This lid closes one folding arm of a toy quadcopter over its motor and leads.
- Datum: hinge axis, x outward along the arm, z from the ground (mm). The arm folds toward −y.
- Arm rim, z 27.5: radius 6.6 round the hinge; half width 5.7 to x 16, 6.3 at x 23, then straight out to radius 13.7 round the rotor at x 41.
- Hinge post: about 6.0 across. Shell roof above the root: z 33.1. The open stop meets the +y side.
- Four leads pass the post at y 3.7, z 27.7–31.4, and must not reach the stop.
- Motor: 8.5 across, x 28.85, z 25–45, leads on top; runs hot, must not climb out.
- Bearing tower: x 41, 5.57 across near its top, z 50.2. The blades sweep down to z 51.4.
- Screws from below: 1.7 at x 18.5 and 54.3, through a holder deck with top z 25, ending at z 29.5; 1.4 at x 13.7, ending at z 30.9.
- Crashes are common. 200,000 a year.

Beginners' crashes land on this lid, so it is nylon, moulded with 0.7 mm walls and a 0.65 mm dome. The dome wraps motor and tower and ends at z 50, which leaves 1.4 mm under the blades.

Two posts reach down to z 25 and clamp the holder's deck when the long screws are driven, so the same screws fasten cap and holder. A rib 0.2 mm above the motor keeps it from climbing out. The hole in the crown leaves 0.09 mm a side round the tower and steadies its top.

Four slots, 5.6 × 1.6 mm, let the rotor's wash in over the motor.

At the hinge a 1.4 mm roof turns on the post and shuts the leads in from above. The root is open behind and on the fold side, where the leads must move. On the other side a skirt keeps them away from the stop, and that makes the cap handed.

The model, in CadQuery:

```python
"""Motor cap CCW."""

import math
import cadquery as cq

WALL = 0.9  # ABS shells
POD_WALL = 0.7
DOME_WALL = 0.65
DRAFT = 1.2
CORE_DRAFT = 0.6  # bosses, ribs and bores
SCREW = {
    1.4: dict(pilot=1.1, boss=3.2),
    1.7: dict(pilot=1.3, boss=3.8),
}
SMALL, MEDIUM = SCREW.values()
PLAY = 0.1
ARM_LENGTH = 41
DECK_Z = 34
PIVOT = 6.2
FORK_PLAY = 0.15  # above and below the root
ARM_SEAM_Z = 27.5
ARM_TOP_Z = DECK_Z - WALL - FORK_PLAY
ROOT_R = 6.6
BEAM, CAP_LEAN = [(0, 5.7), (16, 5.7), (26, 6.6)], 0.7
LID_SCREW_X = 13.7
LEG_SCREW_X = (18.5, 54.3)
SNOUT_X = 26.5
CAP = [(27.5, 7.2, 13.7), (31, 7, 13.4), (34.5, 6.8, 13), (38, 6.6, 12.4), (41.5, 6.4, 11.6), (44.5, 6.2, 10.6), (47, 5.9, 9.4), (48.9, 5.3, 8), (50, 4.2, 6.4)]  # z, radius at the motor, radius at the rotor
CAP_OPEN_X, CAP_SKIRT, CAP_ROOT_ROOF, CAP_LOBE_Z = 4.5, 160, 1.4, 32.5
CAP_VENT, CAP_VENT_X, CAP_VENT_PITCH, CAP_VENTS = (5.6, 1.6), 26.2, 2.8, 4
MOTOR_LONG = 20
MOTOR_Z = 25
TOWER = 6.1


def rise(angle, run=1):
    return run * math.tan(math.radians(angle))


def polar(radius, angle):
    return radius * math.cos(math.radians(angle)), radius * math.sin(math.radians(angle))


def rectangle(x0, x1, y0, y1):
    return [(x0, y0), (x1, y0), (x1, y1), (x0, y1)]


def sides(outline):
    return list(zip(outline, outline[1:] + outline[:1]))


def sense(outline):
    return 1 if sum(a[0] * b[1] - a[1] * b[0] for a, b in sides(outline)) > 0 else -1


def inward(outline):
    """The normal of each side that points into the outline."""
    way = sense(outline)
    return [(way * (a[1] - b[1]) / math.dist(a, b), way * (b[0] - a[0]) / math.dist(a, b)) for a, b in sides(outline)]


def inset(outline, by):
    """The outline with its sides moved in, all alike or each by its own amount."""
    by, normals, moved = by if isinstance(by, list) else [by] * len(outline), inward(outline), []
    for k, (x, y) in enumerate(outline):
        (ax, ay), (bx, by_), a, b = normals[k - 1], normals[k], by[k - 1], by[k]
        turn = ax * by_ - ay * bx
        moved.append((x + (a * by_ - b * ay) / turn, y + (ax * b - bx * a) / turn) if abs(turn) > 0.15 else (x + (a * ax + b * bx) / 2, y + (a * ay + b * by_) / 2))
    return moved


def lofted(levels):
    """A solid through outlines at their heights."""
    wires = [cq.Wire.makePolygon([cq.Vector(x, y, z) for x, y in outline[::sense(outline)]], close=True) for outline, z in levels]
    return cq.Workplane(obj=cq.Solid.makeLoft(wires, True))


def drafted(outline, z0, z1, draft):
    """A prism that has the outline at z0 and narrows toward z1; it widens if the draft is negative."""
    return lofted([(outline, z0), (inset(outline, rise(draft, abs(z1 - z0))), z1)])


def sloped(low, z0, high, z1, wall, bottom, top):
    """What lies a wall inside the sides that run from one outline to the other, between two heights."""
    leans = [((c[0] + d[0] - a[0] - b[0]) * n[0] + (c[1] + d[1] - a[1] - b[1]) * n[1]) / (2 * (z1 - z0)) for (a, b), (c, d), n in zip(sides(low), sides(high), inward(high))]
    walls = [wall * math.hypot(1, lean) for lean in leans]
    low, high = inset(low, walls), inset(high, walls)
    levels = []
    for z in (bottom, top):
        t = (z - z0) / (z1 - z0)
        levels.append(([(a[0] + (b[0] - a[0]) * t, a[1] + (b[1] - a[1]) * t) for a, b in zip(low, high)], z))
    return lofted(levels)


def turned(profile):
    """A solid of revolution about z from a profile of radius and height."""
    return cq.Workplane("XZ").polyline(profile).close().revolve(360, (0, 0, 0), (0, 1, 0))


def pin(d, z0, z1, draft=0):
    """A round that is d across at z0 and narrows toward z1; it widens if the draft is negative."""
    return turned([(0, z0), (d / 2, z0), (d / 2 - rise(draft, z1 - z0), z1), (0, z1)])


def block(x0, x1, y0, y1, z0, z1):
    return cq.Workplane("XY", origin=(x0, y0, z0)).box(x1 - x0, y1 - y0, z1 - z0, centered=False)


def rib(x0, x1, y0, y1, tip, root):
    return drafted(rectangle(x0, x1, y0, y1), tip, root, -CORE_DRAFT)


def teardrops(levels):
    """A smooth solid through outlines that each wrap two circles on the x axis: z, then x and radius of each."""
    wires = []
    for z, x0, r0, x1, r1 in levels:
        s = (r1 - r0) / (x1 - x0)
        c = math.sqrt(1 - s * s)
        wires.append(
            cq.Workplane("XY", origin=(0, 0, z))
            .moveTo(x0 - r0 * s, r0 * c)
            .threePointArc((x0 - r0, 0), (x0 - r0 * s, -r0 * c))
            .lineTo(x1 - r1 * s, -r1 * c)
            .threePointArc((x1 + r1, 0), (x1 - r1 * s, r1 * c))
            .close()
            .val()
        )
    return cq.Workplane(obj=cq.Solid.makeLoft(wires, False))


def beam_outline():
    return BEAM + [(x, -y) for x, y in reversed(BEAM)]


def cap_body(wall=0):
    """The motor cap's outside, or the room a wall inside it."""
    rim, roof, thin = ARM_SEAM_Z - bool(wall), ARM_TOP_Z - wall, wall * DOME_WALL / POD_WALL
    levels = []
    for k, (z, snout, r) in enumerate(CAP):
        (z0, s0, r0), (z1, s1, r1) = CAP[max(k - 1, 0)], CAP[min(k + 1, len(CAP) - 1)]
        lean = math.atan2(r0 - r1, z1 - z0)
        last = k == len(CAP) - 1
        levels.append((z - (wall if last or not k else thin * math.sin(lean)), SNOUT_X, snout - thin * (0.5 if last else 1), ARM_LENGTH, r - thin * (0.4 if last else math.cos(lean))))

    def root(z):
        return BEAM[0][1] + PLAY - wall - CAP_LEAN * (z - ARM_SEAM_Z) / (ARM_TOP_Z - ARM_SEAM_Z), z

    body = (
        teardrops(levels)
        .union(sloped(beam_outline(), ARM_SEAM_Z, inset(beam_outline(), CAP_LEAN), ARM_TOP_Z, wall, rim, roof))
        .union(turned([(0, rim), root(rim), root(roof), (0, roof)]))
    )
    if not wall:
        r = MEDIUM["boss"] / 2
        lobe = turned([(0, rim), (r, rim), (r - 0.1, CAP_LOBE_Z - 0.8), (r - 0.8, CAP_LOBE_Z), (0, CAP_LOBE_Z)])
        body = body.union(lobe.translate((LEG_SCREW_X[1], 0, 0)))
    return body


def cap_opening():
    """The root is open behind and on the side of the fold. On the other side its skirt keeps the leads on the pivot, and away from the stop."""
    far = ROOT_R + 2
    return drafted([(0, 0), polar(far, CAP_SKIRT), (-far, -far), (CAP_OPEN_X, -far), (CAP_OPEN_X, 0)], ARM_TOP_Z - CAP_ROOT_ROOF, ARM_SEAM_Z - 1, -DRAFT)


def make_motor_cap_ccw():
    top = CAP[-1][0]
    inside = pin(SMALL["boss"], ARM_SEAM_Z, top, -CORE_DRAFT).translate((LID_SCREW_X, 0, 0))
    for x in LEG_SCREW_X:
        inside = inside.union(pin(MEDIUM["boss"] - 0.2, MOTOR_Z, top, -CORE_DRAFT).translate((x, 0, 0)))
    keeper = CAP_VENT_X + 1.5 * CAP_VENT_PITCH  # between two vents; it keeps the motor in its socket
    inside = inside.union(rib(keeper - POD_WALL / 2, keeper + POD_WALL / 2, -2.5, 2.5, MOTOR_Z + MOTOR_LONG + 2 * PLAY, top))
    inside = inside.union(pin(2 * ROOT_R, ARM_TOP_Z - CAP_ROOT_ROOF, ARM_TOP_Z))  # bears on the pivot and the stop, and shuts the open-topped clips that hold the leads in the arm
    inside = inside.intersect(cap_body(POD_WALL / 2).union(block(0, 60, -5, 5, 0, ARM_SEAM_Z)))

    cap = (
        cap_body()
        .cut(cap_body(POD_WALL))
        .cut(cap_opening())
        .union(inside)
        .cut(pin(PIVOT, ARM_SEAM_Z, ARM_TOP_Z))
        .cut(pin(TOWER - 0.35, top - 2, top).translate((ARM_LENGTH, 0, 0)))
    )
    # The rotor's wash goes in here, over the motor and out of windows in the arm's floor
    vents = (
        cq.Workplane("XY", origin=(CAP_VENT_X + (CAP_VENTS - 1) * CAP_VENT_PITCH / 2, 0, top))
        .rarray(CAP_VENT_PITCH, 1, CAP_VENTS, 1)
        .slot2D(*CAP_VENT, 90)
        .extrude(-2 * POD_WALL)
    )
    cap = cap.cut(vents)
    cap = cap.cut(pin(SMALL["pilot"], ARM_SEAM_Z, ARM_TOP_Z - 1.1).translate((LID_SCREW_X, 0, 0)))
    for x in LEG_SCREW_X:
        cap = cap.cut(pin(MEDIUM["pilot"], MOTOR_Z, MOTOR_Z + 5.5).translate((x, 0, 0)))
    return cap


result = make_motor_cap_ccw()
```
